Main plate of a 1.2 kg teaching quadcopter; it also distributes the battery's current. Datum: the point where the four arms' axes cross, y forward.
- Four arms on top, at 45 degrees to the axes. Each has two M2.5 screws 62.3 mm out and 15 mm to either side, and two 1.6 mm pegs, 1.3 mm long, 59.3 mm out and 12.6 mm to either side.
- Two leg brackets below: M2.5 at x ±31 and ±62, y ±13.
- Mast foot, 28 mm across: M2.5 at x ±9.5, y 81. The mast passes on up to 2.9 N m.
- Battery below, 44 mm wide, held by a strap 20 x 1.5 mm.
- Hangers for a 500 g payload beside the battery, at y ±21 and ±63.
- Current: 13 A in hover, 48 A for seconds. It enters at the rear by two 14 AWG leads and leaves by two leads at each arm, 46 mm out.
- 2,000 a year.

The plate must carry both load and current, so I make it as a circuit board: 1.6 mm FR4 with copper pours, drilled and routed to shape. That needs no tooling at 2,000 a year.

The outline is 132 x 194 mm. Its bevelled corners lie square to the arms and leave about 4 mm of laminate outside each arm screw. A front tab carries the mast, and a rear tab takes the battery leads in two 2.8 mm holes.

The front tab is 54 mm wide, less three slots of 2.8 mm and the mast foot's two screw holes of 2.9 mm. The mast's 2.9 N m on the remaining 39.8 x 1.6 mm gives about 170 MPa, which the laminate holds.

Screw holes are 2.9 mm. Peg holes are 1.9 mm, so the pegs set each arm before its screws go in. The strap slots stand at x ±23.4, where the strap rises straight from the battery's sides.

CAD program (CadQuery, mm):

```python
"""Lower plate. The frame's lower plate, whose copper leads the battery's current to the four arms."""

from math import cos, radians, sin
import cadquery as cq

SIDES = (1, -1)
CORNERS = ((1, 1), (-1, 1), (-1, -1), (1, -1))
M25_HOLE = 2.9
PLATE_T = 1.6
ARM_ANGLES = (45, -135, 135, -45)  # rotors 1 to 4: front right, rear left, front left, rear right
POST_X = 62.3
POST_Y = 15
PEG_X = 59.3
PEG_Y = 12.6
PEG_HOLE = 1.9
LOWER_HALF, LOWER_SIDE, SHOULDER_X, SHOULDER_Y = 66, 30, 38.5, 67.5
TAB_HALF, REAR_TAB_Y = 27, -93
FRONT_TAB_Y = 101
LOWER_WINDOW, LOWER_WINDOW_Y = (21, 12.5), 45
SPARE_HOLES = [(21.5, 63, 3), (28.5, 63, 4), (35, 63, 3), (22, 21, 3), (29, 21, 4), (36, 21, 3)]  # x, y, d in each quarter: for the hangers of a payload's rails
INNER_SLOT_X, STRAP_SLOT_L, MIDDLE_SLOT_L, SLOT_W = 9, 27, 38, 2.8
TAB_SLOT_X, TAB_SLOT_Y, TAB_SLOT_L = 17, 78, 34
LEAD_HOLE_X, LEAD_HOLE_D = -45, 14
ESC_PAD_X, ESC_PAD_Y, ESC_PAD_HOLE = 46, 5, 2  # along and across each arm
INLET_PADS, INLET_HOLE = ((12, -74), (12, -83)), 2.8  # plus, minus
BRACKET_SCREW_X = 62
BRACKET_HOLE_Y = 13
BRACKET_BOLT_X = 31  # the frame's second plate, 17.5 mm above this one, covers these, so their bolts go in from below
BATTERY = (44, 136, 24)
STRAP_SLOT_X = (BATTERY[0] + SLOT_W) / 2  # the strap rises straight from the pack's sides
MAST_Y = 81
FOOT_SCREW_X = 9.5


def polar(r, angle, across=0):
    """The point r along and `across` to the left of a ray at that angle."""
    c, s = cos(radians(angle)), sin(radians(angle))
    return r * c - across * s, r * s + across * c


def post_places():
    return [polar(POST_X, a, s * POST_Y) for a in ARM_ANGLES for s in SIDES]


def peg_places():
    return [polar(PEG_X, a, s * PEG_Y) for a in ARM_ANGLES for s in SIDES]


def bracket_places(x):
    return [(sx * x, sy * BRACKET_HOLE_Y) for sx in SIDES for sy in SIDES]


def mast_places():
    return [(s * FOOT_SCREW_X, MAST_Y) for s in SIDES]


def esc_pads():
    """Plus and minus pad for each arm."""
    return [[polar(ESC_PAD_X, a, s * ESC_PAD_Y) for s in SIDES] for a in ARM_ANGLES]


def lower_plate_blank():
    bevel_y = LOWER_HALF + LOWER_SIDE - SHOULDER_X
    flank = [(TAB_HALF, SHOULDER_Y), (SHOULDER_X, SHOULDER_Y), (SHOULDER_X, bevel_y), (LOWER_HALF, LOWER_SIDE)]
    right = [(TAB_HALF, REAR_TAB_Y), *[(x, -y) for x, y in flank], *flank[::-1], (TAB_HALF, FRONT_TAB_Y)]
    windows = (
        cq.Workplane("XY")
        .pushPoints([(0, s * LOWER_WINDOW_Y) for s in SIDES])
        .rect(*LOWER_WINDOW)
        .extrude(PLATE_T)
        .edges("|Z")
        .fillet(3)
    )
    return (
        cq.Workplane("XY")
        .polyline(right + [(-x, y) for x, y in right[::-1]])
        .close()
        .extrude(PLATE_T)
        .edges("|Z")
        .edges(">Y or <Y")
        .fillet(4)
        .cut(windows)
        .faces(">Z")
        .workplane(origin=(0, 0, 0))
        .pushPoints([(0, 0)])
        .slot2D(MIDDLE_SLOT_L, SLOT_W, 90)
        .cutThruAll()
        .pushPoints([(s * x, 0) for s in SIDES for x in (INNER_SLOT_X, STRAP_SLOT_X)])
        .slot2D(STRAP_SLOT_L, SLOT_W, 90)
        .cutThruAll()
        .pushPoints([(s * TAB_SLOT_X, TAB_SLOT_Y) for s in (-1, 0, 1)])
        .slot2D(TAB_SLOT_L, SLOT_W, 90)
        .cutThruAll()
        .pushPoints([(LEAD_HOLE_X, 0)])
        .hole(LEAD_HOLE_D)
    )


def lower_plate_holes():
    return [*[(x, y, M25_HOLE) for x, y in post_places() + bracket_places(BRACKET_BOLT_X) + bracket_places(BRACKET_SCREW_X) + mast_places()],
            *[(sx * x, sy * y, d) for x, y, d in SPARE_HOLES for sx, sy in CORNERS]]


part = lower_plate_blank().faces(">Z").workplane(origin=(0, 0, 0))
for x, y, d in lower_plate_holes():
    part = part.pushPoints([(x, y)]).hole(d)

result = (
    part.pushPoints(peg_places())
    .hole(PEG_HOLE)
    .pushPoints([at for pair in esc_pads() for at in pair])
    .hole(ESC_PAD_HOLE)
    .pushPoints(INLET_PADS)
    .hole(INLET_HOLE)
)
```
